A heat press has an arm that swings on a fixed upright post. When the press closes, its load tries to lift the arm off the post. This part holds the arm down and still lets it turn.

- Post: 79.9 mm diameter. Its flat end has a rim from 68 to 78 mm diameter, and an M12 thread on the axis that starts 5 mm below the end and is 15 mm deep.
- Arm's hub: 120 mm diameter. On it lies a bronze washer, 80.4 x 100 mm, whose top is 21.8 mm below the post's end.
- The washer needs 0.5 to 1 mm of end play.
- Load: 11.8 kN upwards from the washer, at up to 50,000 pressings. It comes from the ram, 365 mm in front of the post, so the hub tilts in its bushes and bears on the front of the washer.
- Must not overhang the hub, and is in full view.
- 400 a year.

The part has to bridge from the post's end down to the washer, so it is a deep cap clamped on the post's rim by one M12 screw. A recess 21 mm deep leaves 0.8 mm of end play at the washer. The play comes from machined lengths alone, so nothing needs setting.

I turn it from 6061-T6 bar and powder coat it, with the recess, the underside and the counterbore masked: paint there would creep under the clamped faces and rub off on the washer. At 118 mm diameter it stays just inside the hub. The recess is 80.4 mm wide, to slip over the post, and the rim around it covers the washer's whole face: 11.8 kN / 2,780 mm² = 4.2 MPa on average, and more at the front.

The hard spot is under the screw's head. The load comes up as far as 50 mm in front of the axis and tips the cap about the back of the post's rim, 39 mm behind it, so the screw must hold 11.8 kN x (50 + 39) / 39 = 27 kN. It has to be tightened beyond that; an M12 of grade 8.8 is normally tightened to about 40 kN. An 18 mm head on a 13.5 mm hole has 111 mm², so 360 MPa, and 6061-T6 yields at about 240 MPa. Straight on the aluminium, the head would sink in and the screw would slacken. So the counterbore is 26 mm wide and 11.5 mm deep, to take a hardened steel washer, 13 x 24 x 2.5 mm, under the head. That gives 309 mm² and 129 MPa, and leaves 12.5 mm of metal. Both outer edges have 1.5 mm chamfers.

The part in CadQuery (millimetres):

```python
"""Cap, recess downwards; z = 0 is its underside, 21 mm below the post's end."""

import cadquery as cq

JOURNAL_D = 80
SLIP = 0.4
CAP_D = 118
CAP_H = 45
CAP_RECESS = 21
CAP_HOLE = 13.5
CAP_BORE = 26  # takes a hardened washer, 13 x 24 x 2.5, under the screw's head
CAP_SINK = 11.5

cap = (
    cq.Workplane("XY")
    .circle(CAP_D / 2)
    .extrude(CAP_H)
    .edges("%CIRCLE")
    .chamfer(1.5)
)
recess = cq.Workplane("XY").circle((JOURNAL_D + SLIP) / 2).extrude(CAP_RECESS)

result = (
    cap.cut(recess)
    .copyWorkplane(cq.Workplane("XY", origin=(0, 0, CAP_H)))
    .cboreHole(CAP_HOLE, CAP_BORE, CAP_SINK)
)
```
